- Winds the cable that closes one finger of a prosthetic hand.
- The shaft is 4.98 mm across. Heights z are along it, from the drive's mounting plate.
- Free space: 13 mm across from z = 14.6 to 17, then 16.4 mm across up to a bearing at z = 21.4.
- The shaft has a 1.5 mm cross hole at z = 16 for a spring pin 8 mm long.
- Cable: 0.61 mm. It must leave with its centre 6.5 mm from the axis, at z = 18.3.
- Cable to wind: 22 mm, plus a full turn that never unwinds.
- The cable's end has a crimped stop, 2.15 mm across and 2.5 mm long, that must not stand out.
- Pull: 43 N running, 94 N held.
- Yearly need: 20.

The cable's centre fixes the drum at 12.4 mm diameter. Winding 22 mm then takes 194 degrees, so with the dead turn about one and a half turns lie on it. A 2.65 mm groove has room for them between 14.4 mm flanges.

The crimped stop is sunk in a 2.3 mm hole drilled along a chord, 4.3 mm from the axis. This keeps it below the drum's surface and leaves 0.65 mm of metal to the shaft's bore. A 0.9 mm hole leads the cable on from there.

A hub 8.5 mm across takes the cross pin. The held pull is 94 x 6.5 = 611 N mm. The 8 mm pin reaches 1.5 mm into the hub on each side. At a mean radius of 3.25 mm that is 94 N on each side, or 42 MPa on 1.5 x 1.5 mm of hub. Aluminium 6061 carries that, and drum and bore are turned in one chucking so the cable's radius stays constant.

The part in CadQuery (millimetres):

```python
"""Capstan."""

import math
import cadquery as cq

EDGE = 0.3  # lead-in chamfers


def polar(radius, angle):
    return radius * math.cos(math.radians(angle)), radius * math.sin(math.radians(angle))


FERRULE_D = 2.2
BEARING = (5, 8, 2)  # MR85
CLUTCH_PIN = (1.5, 8, 3.5)  # the cross pin's diameter and length; the third size isn't used here
CAPSTAN_R, CAPSTAN_D, CAPSTAN_Z, DRUM_Z, DRUM_W = 6.5, 14.4, (14.8, 17.2, 21), 19, 2.65
CAPSTAN_HUB_D, CROSS_PIN_Z, ANCHOR_ANGLE = 8.5, 16, 310  # a spring pin carries the torque
ANCHOR_R, ANCHOR_HOLE = 4.3, 0.9  # the ferrule lies in a chord of the drum, behind a dead turn of rope

DRUM_D = 2 * CAPSTAN_R - 0.6
CAPSTAN = [
    (CAPSTAN_HUB_D / 2 - 0.2, CAPSTAN_Z[0]),
    (CAPSTAN_HUB_D / 2, CAPSTAN_Z[0] + 0.2),
    (CAPSTAN_HUB_D / 2, CAPSTAN_Z[1]),
    (CAPSTAN_D / 2, CAPSTAN_Z[1]),
    (CAPSTAN_D / 2, DRUM_Z - DRUM_W / 2),
    (DRUM_D / 2, DRUM_Z - DRUM_W / 2),
    (DRUM_D / 2, DRUM_Z + DRUM_W / 2),
    (CAPSTAN_D / 2, DRUM_Z + DRUM_W / 2),
    (CAPSTAN_D / 2, CAPSTAN_Z[2]),
    (BEARING[0] / 2, CAPSTAN_Z[2]),
    (BEARING[0] / 2, CAPSTAN_Z[0] + EDGE),
    (BEARING[0] / 2 + EDGE, CAPSTAN_Z[0]),
]
CHORD_ANGLE = ANCHOR_ANGLE + math.degrees(math.acos(2 * ANCHOR_R / DRUM_D))
# on the ferrule's shoulder, with y along the chord
ANCHOR = cq.Plane(
    origin=(*polar(ANCHOR_R, CHORD_ANGLE), DRUM_Z),
    xDir=(*polar(1, CHORD_ANGLE), 0),
    normal=(0, 0, 1),
)

cross_hole = (
    cq.Workplane("YZ", origin=(CAPSTAN_HUB_D / 2, 0, CROSS_PIN_Z))
    .circle(CLUTCH_PIN[0] / 2)
    .extrude(-(CAPSTAN_HUB_D + 0.5))
)

# the ferrule's pocket, with its drill point
pocket_d = FERRULE_D + 0.1
ferrule_pocket = (
    cq.Workplane(ANCHOR)
    .polyline([(0, 5.5), (pocket_d / 2, 5.5), (pocket_d / 2, 0), (0, -0.3 * pocket_d)])
    .close()
    .revolve(360, (0, 0, 0), (0, 1, 0))
)
rope_hole = (
    cq.Workplane(ANCHOR)
    .polyline([(0, 0), (ANCHOR_HOLE / 2, 0), (ANCHOR_HOLE / 2, -5), (0, -5)])
    .close()
    .revolve(360, (0, 0, 0), (0, 1, 0))
)

capstan = (
    cq.Workplane("XZ")
    .polyline(CAPSTAN)
    .close()
    .revolve(360, (0, 0, 0), (0, 1, 0))
    .cut(cross_hole)
    .cut(ferrule_pocket)
    .cut(rope_hole)
)

result = capstan
```
